In a toy quadcopter the battery lies on a hinged door, under a fixed plastic deck. Something has to fill the gap above it.
- The gap between cell and deck is 4.1 mm with the door shut.
- The cell is a soft pouch, 25 x 44 mm and 14 g, and must not be dented.
- The deck is plain over a length of 28.8 mm and a width of 25.8 mm; beyond that length it has openings.
- It must keep the cell from rattling, whichever way up the craft lands, and press the door gently against its catch.
- It stays in the craft when the cell is changed.
- 100,000 a year, fitted by hand.

A soft pouch wants a low pressure over a wide area, so I use a block of soft foam and no moulded spring. At 6 mm free thickness it is squeezed by 1.9 mm in the 4.1 mm gap, about a third. That leaves travel for a cell that is a little thin or slightly swollen.

The cell weighs 0.14 N. Over 20 x 24 mm, or 480 mm², even very soft foam holds that upside down, and the rest of its push keeps the door on its catch. The 24 mm length stays on the plain part of the deck.

It is blanked from self-adhesive strip and stuck to the deck, so it doesn't fall out with the cell. The corners have a 2 mm radius. The foam's grade is to be settled by trying the door's catch with it.

The part in FreeCAD (millimetres):

```python
"""Battery pad. Self-adhesive soft foam, drawn at its free thickness."""

import FreeCAD as App
import Part
from FreeCAD import Vector

FOAM, FOAM_R = (20, 24, 6), 2  # squeezed by a third, it presses the cell on the door and the door on its barb

pad = Part.makeBox(*FOAM, Vector(-FOAM[0] / 2, -FOAM[1] / 2, 0))
upright = [e for e in pad.Edges if abs(e.BoundBox.ZLength - FOAM[2]) < 0.001]
pad = pad.makeFillet(FOAM_R, upright)

result = pad
Part.show(result)
```
